The operator steers a manipulator by an upright hand loop, with a hand on either side. Design one side of it; two of the same piece make the loop.

Take the loop's middle as datum. An upright bar, 31.75 mm square, stands there and meets the loop's top and bottom members, whose centre lines are 148 mm above and below the middle. On each side, inside the loop, sits a control box 185 mm high whose outer edge is 191.5 mm from the middle. Gloved fingers need at least 32 mm between that edge and the grip. Each box is carried from the grip by two short lugs, 74 mm above and below the middle.

An operator may push or pull with 200 N on one grip. The loop is welded and painted, and there should be no sharp corners. We make 50 machines a year.

A grip should be round and smooth, so each half is one bent tube, a U lying on its side. It is 25.4 mm across with a 2 mm wall, in S235, which bends and welds easily.

The upright's centre line is 240 mm from the middle. Less half the tube, that leaves 35.8 mm to the control box for gloved fingers. The two legs run back to the middle at 148 mm above and below, where the halves meet each other and the bar.

Both bends have a 40 mm radius, so one bending die serves the piece. They leave 216 mm of straight grip, enough for a hand and for both lugs. Splitting the loop in the middle gives two equal pieces with two bends each, instead of a closed ring with four.

If one leg took all 200 N, over the 224 mm to the bar, it would see about 56 MPa.

The two halves are welded into a closed ring, and without a vent the hot air would blow out through the last weld. So each half has a 4 mm hole in the underside of its lower leg, 60 mm from the middle, clear of the welds at the bar and away from the grip.

CAD program (OpenSCAD, mm):

```openscad
// Loop half. The origin is the loop's middle; y points up, and x out to the grip.

$fn = 96;
eps = 0.01;

handle_wall = 2;
// on the centre line
loop_w = 480;
loop_h = 296;
loop_r = 40;
loop_d = 25.4;
// lets the hot air out while the ring is welded shut
vent = 4;
vent_x = 60;

// A round bar along the loop's centre line, its open ends lengthened by extra.
module loop_bar(d, extra = 0) {
    corner_x = loop_w / 2 - loop_r;
    corner_y = loop_h / 2 - loop_r;
    step = 360 / $fn;

    // Each station is [x, y, direction away from the loop's inside].
    stations = concat(
        [[-extra, loop_h / 2, 90]],
        [for (a = [90 : -step : 0])
            [corner_x + loop_r * cos(a), corner_y + loop_r * sin(a), a]],
        [for (a = [0 : -step : -90])
            [corner_x + loop_r * cos(a), -corner_y + loop_r * sin(a), a]],
        [[-extra, -loop_h / 2, -90]]
    );
    last = len(stations) - 1;

    points = [
        for (s = stations, j = [0 : $fn - 1])
            let (r = d / 2 * cos(j * step))
            [s[0] + r * cos(s[2]), s[1] + r * sin(s[2]), d / 2 * sin(j * step)]
    ];
    sides = [
        for (i = [0 : last - 1], j = [0 : $fn - 1])
            let (k = (j + 1) % $fn)
            [i * $fn + j, (i + 1) * $fn + j, (i + 1) * $fn + k, i * $fn + k]
    ];
    ends = [
        [for (j = [0 : $fn - 1]) j],
        [for (j = [$fn - 1 : -1 : 0]) last * $fn + j]
    ];

    polyhedron(points = points, faces = concat(sides, ends), convexity = 6);
}

difference() {
    loop_bar(loop_d);
    loop_bar(loop_d - 2 * handle_wall, extra = eps);

    // down through the lower leg's underside
    translate([vent_x, -loop_h / 2, 0])
        rotate([90, 0, 0])
            cylinder(d = vent, h = loop_d);
}
```
